Close the rear of the gear case on a robot's elbow. Datum: elbow axis, x left, y rearward, z up; points are (x, z).

The housing ends at y = 132, within x −72 to 169 and z −12 to 230. It has M6 threads at (−36, 194), (22, 221), (103, 220.5), (160, 149), (160, 59), (96, −2), (60, −2), (−34, 40), and 6 mm dowels standing out 8 mm at (62, 221) and (39, 10). A 1 mm gasket of solid rubber lies between, and the screws squeeze it by about a sixth.

Two 3.9 kg motors are mounted on the cover, flanges at y = 166, at (40.5, 66.7) and (37.9, 169.1): pilot 60 mm, four M6 on a 92 mm circle. Each must shift ±0.15 mm to set its gear mesh. A bearing 22 mm across and 7 wide starts at y = 138, at (66.2, 131.1). The gears reach y = 136, and the end screw of one, at (0, 115), reaches 139.3.

The case is filled with oil and vented here. 1,500 a year.

The cover rides on a moving arm, so it is aluminium, sand-cast with its hollow facing down and milled on both sides. It runs from y = 133 to 166. The hollow ends at 148, which clears the end screw by over 8 mm and leaves an 18 mm wall. That is enough for M6 threads 12 mm deep that do not break through into the oil.

The motor bores are 60.3 mm, and the extra 0.3 mm is the shift that sets the mesh. A boss inside carries the bearing in a 22 mm seat, 7.5 mm deep so that the shaft can grow by 0.3. The squeezed gasket brings the cover 0.17 mm nearer, so a seat 7.3 mm deep would leave only 0.13; this one leaves 0.33.

One dowel fits a reamed hole. The other has a slot that points at the first, so it fixes the angle without fighting the hole spacing. Eight screws sit in counterbores, and two M10 × 1 threads take the oil plugs.

The part in build123d (millimetres):

```python
"""Gear cover."""

import math
from typing import NamedTuple
from build123d import *

class Holes(NamedTuple):
    """Like holes, one under each plane. thread: tapped so deep; sink: a counterbore (d, height) above the plane."""
    at: list
    d: float
    depth: float
    thread: float = 0
    pitch: float = 0
    sink: tuple = ()
    ream: bool = False
    point: float = 140


class Pocket(NamedTuple):
    """A milled recess, from `over` above its plane to `depth` under it. lead: chamfer at the mouth; island: (width, length, radius) that stays; fit: a seat of H7."""
    at: Plane
    width: float
    length: float
    radius: float
    depth: float
    over: float = 0
    lead: float = 0
    island: tuple = ()
    fit: bool = False


class Undercut(NamedTuple):
    """A circlip's groove in a bore, `width` under its plane."""
    at: Plane
    bore: float
    d: float
    width: float


class Flat(NamedTuple):
    """A faced area: all that stands up to `over` above the plane is taken off."""
    at: Plane
    width: float
    length: float
    over: float = 7


class Gear(NamedTuple):
    """Spur teeth from z = start to end."""
    module: float
    teeth: int
    start: float
    end: float
    shift: float = 0

    @property
    def pitch(self):
        return self.module * self.teeth / 2

    @property
    def tip(self):
        return self.pitch + self.module * (1 + self.shift)


def facing(normal, x_dir):
    return lambda x=0, y=0, z=0: Plane((x, y, z), x_dir, normal)


aft, fore = facing((0, 1, 0), (1, 0, 0)), facing((0, -1, 0), (1, 0, 0))


def polar(radius, angle, about=(0, 0)):
    return about[0] + radius * math.cos(math.radians(angle)), about[1] + radius * math.sin(math.radians(angle))


def spots(plane, points):
    return [Plane(plane.from_local_coords((u, v, 0)), plane.x_dir, plane.z_dir) for u, v in points]


def circle_of(plane, radius, count, start=0):
    return spots(plane, [polar(radius, start + 360 * k / count) for k in range(count)])


def corners(u, v, about=(0, 0)):
    return [(about[0] + i * u, about[1] + j * v) for i, j in ((1, 1), (-1, 1), (-1, -1), (1, -1))]


def tapped(at, d, length, pitch=0, sink=(), drilled=0):
    pitch = pitch or COARSE[d]
    return Holes(at, d, drilled or length + 2.5 * pitch, length, pitch, sink)


def bore(at, d, depth, over=0, lead=0, island=0):
    return Pocket(at, d, d, d / 2, depth, over, lead, (island, island, island / 2) if island else ())


def seat(at, d, depth, over=0, lead=0):
    return bore(at, d, depth, over, lead)._replace(fit=True)


COARSE = {3: 0.5, 4: 0.7, 5: 0.8, 6: 1, 8: 1.25, 10: 1.5, 12: 1.75, 16: 2}
CLEAR = {3: 3.4, 4: 4.5, 5: 5.5, 6: 6.6, 8: 9, 10: 11, 12: 13.5}
LEAD = 0.6  # lead-in of bores
FLOAT = 0.3
SLIP = 0.01
GASKET = 1  # drawn as cut
SQUEEZE = 0.2  # the screws bring the cover 0.17 nearer, and the bearing's seat is so much deeper
PLUG_D = 10
PLUG_PITCH = 1
PLUG_THREAD = 10
DOWEL = (6, 16)
ELBOW_OFFSET = 115
MOTOR_SMALL = (80, 112, 60, 46, 6, 19, 10)
MOTOR_PILOT = 6
MOTOR_SLIDE = 0.15  # motors 4 to 6 slide so far in their seats, and are screwed down with 0.02 of backlash at the wheel's tightest place


def motor_bore(motor):
    return motor[2] + (2 * MOTOR_SLIDE if motor == MOTOR_SMALL else 0)


def motor_seat(plane, motor, wall=MOTOR_PILOT + 1, sink=()):
    return [seat(plane, motor_bore(motor), wall, lead=LEAD), tapped(circle_of(plane, motor[3], 4, 45), motor[4], 12.5 if motor[4] > 6 else 12, sink=sink)]


def oil_ports(planes, depth, sink=(), thread=PLUG_THREAD):
    return tapped(planes, PLUG_D, thread, PLUG_PITCH, sink, depth)


STOCK = 3  # on cast faces that are machined
TUBE_TEETH, LAY_TEETH = Gear(1.25, 96, 28.25, 44.25, -0.3), Gear(1.25, 13, 10, 29, 0.3)
WHEEL_TEETH = Gear(1, 112, 13, 23)
MOTOR_TEETH = Gear(1, 14, 0, 12)
MOTOR_6_TEETH = Gear(1, 20, 0, 12)
AXIS_4, MOTOR_4 = (0, ELBOW_OFFSET), (121, 100)
MOTOR_CENTRES, LAY_CENTRES = WHEEL_TEETH.pitch + MOTOR_TEETH.pitch, TUBE_TEETH.pitch + LAY_TEETH.pitch
MOTOR_5, MOTOR_6 = polar(MOTOR_CENTRES, -50, AXIS_4), polar(WHEEL_TEETH.pitch + MOTOR_6_TEETH.pitch, 55, AXIS_4)
MOTOR_4_SPAN = math.dist(AXIS_4, MOTOR_4)
LAY = polar(LAY_CENTRES, math.degrees(math.atan2(MOTOR_4[1] - ELBOW_OFFSET, MOTOR_4[0]) + math.acos((LAY_CENTRES ** 2 + MOTOR_4_SPAN ** 2 - MOTOR_CENTRES ** 2) / (2 * LAY_CENTRES * MOTOR_4_SPAN))), AXIS_4)
B608 = (8, 22, 7)
CASE_SPLIT = 132
COVER_FLOOR = 148
CASE_REAR = 166
LAY_END_Y = 138
GEAR_CASE = [(-72, 42, 56), (-72, 188, 56), (20, 230, 30), (108, 230, 20), (169, 152, 20), (169, 52, 14), (120, 30, 15), (102, -12, 14), (58, -12, 14), (15, 14, 30)]
GEAR_ROOM = [(-66, 60, 44), (-66, 170, 44), (22, 212, 20), (99, 212, 12), (152, 145, 12), (152, 64, 10), (107, 43, 12), (91, 6, 8), (64, 6, 8), (20, 32, 20)]
CASE_SCREWS = [(-36, 194), (22, 221), (103, 220.5), (160, 149), (160, 59), (96, -2), (60, -2), (-34, 40)]
CASE_DOWELS = [(62, 221), (39, 10)]
MOTOR_5_SEAT = aft(MOTOR_5[0], CASE_REAR, MOTOR_5[1])
MOTOR_6_SEAT = aft(MOTOR_6[0], CASE_REAR, MOTOR_6[1])
COVER_PLUGS = [aft(94, CASE_REAR, 196), aft(78, CASE_REAR, 16)]
COVER_FACE, COVER_PARTING = CASE_SPLIT + GASKET, 152
COVER_DOWELS = [fore(x, COVER_FACE, z) for x, z in CASE_DOWELS]
DOWEL_SLOT = Pocket(Plane(COVER_DOWELS[1].origin, COVER_DOWELS[0].origin - COVER_DOWELS[1].origin, COVER_DOWELS[1].z_dir), DOWEL[0] + 1, DOWEL[0] + 2 * SLIP, DOWEL[0] / 2 + SLIP, 8, 0.5)
GEAR_COVER_CUTS = [
    Flat(fore(48, COVER_FACE, 110), 260, 260), bore(fore(LAY[0], LAY_END_Y, LAY[1]), 40, 0, STOCK + 1), seat(fore(LAY[0], LAY_END_Y, LAY[1]), B608[1], B608[2] + FLOAT + SQUEEZE, lead=0.5),
    bore(fore(LAY[0], LAY_END_Y + B608[2] + FLOAT + SQUEEZE, LAY[1]), 18, 1), Holes(COVER_DOWELS[:1], DOWEL[0], 8, ream=True), DOWEL_SLOT,
    Flat(aft(48, CASE_REAR, 110), 260, 260), *motor_seat(MOTOR_5_SEAT, MOTOR_SMALL, 24), *motor_seat(MOTOR_6_SEAT, MOTOR_SMALL, 24),
    oil_ports(COVER_PLUGS, 20)]
GEAR_COVER_HOLES = Holes([aft(x, CASE_REAR - 7, z) for x, z in CASE_SCREWS], CLEAR[6], 27, sink=(13, 7))


def corner_runs(points):
    """Each corner of a closed outline as one point, two for a chamfer or three for a radius."""
    runs = []
    for before, here, after in zip([points[-1], *points[:-1]], points, [*points[1:], points[0]]):
        corner, size = Vector(*here[:2]), here[2] if len(here) > 2 else 0
        back, on = (Vector(*before[:2]) - corner).normalized(), (Vector(*after[:2]) - corner).normalized()
        if size > 0:
            half = math.radians(back.get_angle(on)) / 2
            leg = size / math.tan(half)
            runs.append([corner + back * leg, corner + (back + on).normalized() * (size / math.sin(half) - size), corner + on * leg])
        else:
            runs.append([corner - back * size, corner - on * size] if size else [corner])
    return runs


def outline(points):
    runs, edges = corner_runs(points), []
    for run, following in zip(runs, [*runs[1:], runs[0]]):
        if len(run) > 1:
            edges.append(Edge.make_three_point_arc(*run) if len(run) == 3 else Edge.make_line(*run))
        if (following[0] - run[-1]).length > 1e-6:
            edges.append(Edge.make_line(run[-1], following[0]))
    face = Face(Wire(edges))
    return face if face.normal_at().Z > 0 else -face


def oblong(width, length, radius, about=(0, 0)):
    return [(*p, radius) for p in corners(width / 2, length / 2, about)]


def inset(points, by):
    """The outline with every side moved inward."""
    pairs = list(zip(points, [*points[1:], points[0]]))
    hand = math.copysign(1, sum(a[0] * b[1] - b[0] * a[1] for a, b in pairs))
    normals = [Vector(a[1] - b[1], b[0] - a[0]).normalized() * hand for a, b in pairs]
    moves = [(m + n) * (by / (1 + m.dot(n))) for m, n in zip([normals[-1], *normals], normals)]
    return [(p[0] + move.X, p[1] + move.Y, *p[2:]) for p, move in zip(points, moves)]


def drafted(plane, low, height, high=None, draft=2, edge=0):
    """A block that rises from the outline `low` to `high`, or with draft; edge rounds its top."""
    high = high or inset(low, abs(height) * math.tan(math.radians(draft)))
    with BuildPart(mode=Mode.PRIVATE) as block:
        loft([outline(low), Pos(0, 0, height) * outline(high)], ruled=True)
        if edge:
            fillet(block.edges().group_by(Axis.Z)[-1 if height > 0 else 0], edge)
    return plane * block.part


def turned(profile, plane=Plane.XY):
    return plane * Solid.revolve(Plane.XZ * outline(profile), 360, Axis.Z)


def tube(bore_d, outside, start, end):
    return turned([(bore_d / 2, start), (outside / 2, start), (outside / 2, end), (bore_d / 2, end)])


def drill_size(holes):
    """Diameter and depth of the drill: under size and deeper for a reamer, the core size for a tap."""
    return (round(holes.d - 0.2, 1), holes.depth + 1) if holes.ream else (round(holes.d - holes.pitch + 0.001, 1), holes.depth)


def machine(*cuts):
    """Cuts holes, pockets and flats into the part that is being built."""
    for cut in cuts:
        if isinstance(cut, Holes):
            d, depth = drill_size(cut)
            full = cut.thread or (cut.depth if cut.ream else 0)
            wall = [(0, -depth - d / 2 / math.tan(math.radians(cut.point / 2))), (d / 2, -depth), *([(d / 2, -full), (cut.d / 2, -full)] if full else [])]
            mouth = [(cut.d / 2, 0), (cut.sink[0] / 2, 0), (cut.sink[0] / 2, cut.sink[1]), (0, cut.sink[1])] if cut.sink else [(cut.d / 2, 0.2), (0, 0.2)]
            add([turned(wall + mouth, plane) for plane in cut.at], mode=Mode.SUBTRACT)
        elif isinstance(cut, Undercut):
            add(cut.at * tube(cut.bore - 1, cut.d, -cut.width, 0), mode=Mode.SUBTRACT)
        elif isinstance(cut, Flat):
            extrude(cut.at * outline(corners(cut.width / 2, cut.length / 2)), cut.over, mode=Mode.SUBTRACT)
        elif cut.width == cut.length == 2 * cut.radius:
            r, inner = cut.radius, cut.island[2] if cut.island else 0
            mouth = [(r, -cut.lead), (r + cut.lead, 0)] if cut.lead else [(r, cut.over)]
            add(turned([(inner, -cut.depth), (r, -cut.depth), *mouth, (inner, cut.over)], cut.at), mode=Mode.SUBTRACT)
        else:
            floor = outline(oblong(cut.width, cut.length, cut.radius))
            floor = Face(floor.outer_wire(), [outline(oblong(*cut.island)).outer_wire()]) if cut.island else floor
            extrude(cut.at.offset(-cut.depth) * floor, cut.depth + cut.over, dir=cut.at.z_dir, mode=Mode.SUBTRACT)


def gear_cover_skin():
    with BuildPart() as skin:
        add(drafted(fore(y=COVER_PARTING), inset(GEAR_CASE, -0.5), COVER_PARTING - COVER_FACE + STOCK, draft=1.2))
        add(drafted(fore(y=COVER_PARTING), inset(GEAR_CASE, -0.5), COVER_PARTING - CASE_REAR - STOCK, draft=1.2, edge=5))
        add(drafted(fore(y=COVER_FACE - STOCK), GEAR_ROOM, COVER_FACE - STOCK - COVER_FLOOR, edge=3), mode=Mode.SUBTRACT)
        add(turned([(0, -12), (24, -12), (17, -9.5, 3), (16, STOCK), (0, STOCK)], fore(LAY[0], LAY_END_Y, LAY[1])))
    return skin.part


with BuildPart() as cover:
    add(gear_cover_skin())
    machine(*GEAR_COVER_CUTS, GEAR_COVER_HOLES)

result = cover.part
```
